The flail rotor is a tube, 80.9 mm inside, and needs a shaft end on its driven side. All positions are along the axis from the bearing's inboard face.

- Two 8 mm discs inside the tube hold the shaft, and are welded to it. They lie 14 to 22 and 92 to 100 mm inboard and will be bored to suit.
- The bearing is a self-aligning 30 × 62 × 20. It locates the rotor endwise in both directions.
- A 30 mm shaft seal runs from 23 to 30 mm outboard.
- A belt pulley's hub, bored 25 mm for an 8 mm key, runs from 34 to 61 mm outboard. A washer must clamp it from the end.

Torque reaches 28 N m when the rotor is braked. The belts pull sideways with about 1.3 kN, 51.5 mm outboard. Speed is 2,800 rpm, among wet grass. We build 150 a year.

The shaft steps down outward, so that each part slides on over the smaller end: 38 mm in the discs, 30 under bearing and seal, 25 in the pulley. The step from 38 to 30 is the bearing's inboard stop. A circlip groove just outboard of the ring is the other.

The groove is the point to check. Bending there is 1,300 × 31.5 = 41 N m, and on its 28.6 mm floor that makes 18 MPa. This leaves ample room for the notch and for fatigue. At the bearing, bending is a little greater: up to 1,300 × 41.5 = 54 N m, or 20 MPa on 30 mm. That holds too, but a sharp corner at the 38 to 30 step would be a needless notch. It has a 0.6 mm radius, which clears the ring's own 1 mm corner. Ordinary S355 is strong enough, and it welds to the discs without preheating, which a harder shaft steel would want.

It is too soft for the seal, though. The lip runs at 4.4 m/s among grit and wants a ground track of at least 55 HRC; on turned S355 it would wear a groove and let the wet in. So the shaft has hard chrome from 22 to 30 mm outboard, about 0.05 mm thick after plunge grinding. From the circlip's groove to the pulley's step it measures 29.97 mm, against 30.01 under the bearing, so that the bearing slides over the track and only grips on its own seat. The seal's size stays.

The inner end runs 8 mm past the inner disc, for the weld. The outer end stops 0.5 mm short of the hub's face, so an M8 bolt and washer clamp the pulley and not the shaft. A 20 mm keyway takes the torque. The part is turned in two set-ups, then milled for the key. The seal's track, turned undersize for its chrome, is plated and ground last.

The model, in OpenSCAD:

```openscad
// Drive stub. z runs outward from its inner end, so the bearing's inboard face is at z = 108. STUB_Y, JOURNAL_Y and PULLEY_Y count from the rotor's middle.

$fn = 96;

PITCH = 1.25;  // M8
SHAFT_D = 25;
KEY_W = 8;
KEY_H = 7;
KEY_FLOOR = 8.5;
STUB_D = 38;
STUB_Y = 384;
JOURNAL_D = 30;
JOURNAL_Y = 492;
ROTOR_BEARING_W = 20;
SHAFT_CLIP = 28.6;
SHAFT_GROOVE_W = 1.6;
PULLEY_Y = 526;
PULLEY_W = 35;
PULLEY_RECESS = 8;

// What a round piece is revolved from: [diameter, z] round its half section.
module half_section(points) {
    polygon([for (p = points) [p[0] / 2, p[1]]]);
}

// The hollow corner where a shaft of diameter d rises from a shoulder at z.
function step_corner(d, z, r) =
    [for (a = [270:-7.5:180]) [d + 2 * r * (1 + cos(a)), z + r * (1 + sin(a))]];

// A blind tapped hole in the end at z, with the drill's point.
function tapped_end(d, z, deep) =
    let (core = round((d - PITCH + 0.01) * 10) / 10, floor_z = z - deep - 3 * PITCH)
    [[d, z], [d, z - deep], [core, z - deep], [core, floor_z], [0, floor_z - 0.3 * core]];

JOURNAL_Z = JOURNAL_Y - STUB_Y;
STUB_PULLEY_Z = PULLEY_Y - STUB_Y;
PULLEY_SEAT = PULLEY_W - PULLEY_RECESS - 0.5;
END_TAP = 24;
PULLEY_KEY = 20;
JOURNAL_FIT = JOURNAL_D + 0.01;  // k6 in the bearings
PULLEY_FIT = SHAFT_D - 0.02;  // a push fit in the pulley
SEAL_TRACK = JOURNAL_D - 0.03;  // ground size over the hard chrome under the seal; the bearing slides over it
STEP_R = 0.6;  // clears the bearing ring's 1 mm corner
STUB_BODY = concat(
    [[0, 0], [STUB_D - 2, 0], [STUB_D, 1], [STUB_D, JOURNAL_Z]],
    step_corner(JOURNAL_FIT, JOURNAL_Z, STEP_R)
);
STUB_END = STUB_PULLEY_Z + PULLEY_SEAT;
SHAFT_CLIP_Z = JOURNAL_Z + ROTOR_BEARING_W;

DRIVE_STUB_SECTION = concat(
    STUB_BODY,
    [
        [JOURNAL_FIT, SHAFT_CLIP_Z],
        [SHAFT_CLIP, SHAFT_CLIP_Z],
        [SHAFT_CLIP, SHAFT_CLIP_Z + SHAFT_GROOVE_W],
        [SEAL_TRACK, SHAFT_CLIP_Z + SHAFT_GROOVE_W],
        [SEAL_TRACK, STUB_PULLEY_Z - 1],
        [JOURNAL_D - 1, STUB_PULLEY_Z],
        [PULLEY_FIT, STUB_PULLEY_Z],
        [PULLEY_FIT, STUB_END - 1],
        [SHAFT_D - 2, STUB_END]
    ],
    tapped_end(8, STUB_END, END_TAP)
);

// A keyway along a shaft on z, cut outward from its floor.
module keyway(z, length) {
    translate([KEY_FLOOR, 0, z])
        rotate([90, 0, 90])
            linear_extrude(KEY_H)
                hull()
                    for (e = [-1, 1])
                        translate([0, e * (length - KEY_W) / 2])
                            circle(d = KEY_W);
}

difference() {
    rotate_extrude() half_section(DRIVE_STUB_SECTION);
    keyway(STUB_PULLEY_Z + PULLEY_SEAT / 2, PULLEY_KEY);
}
```
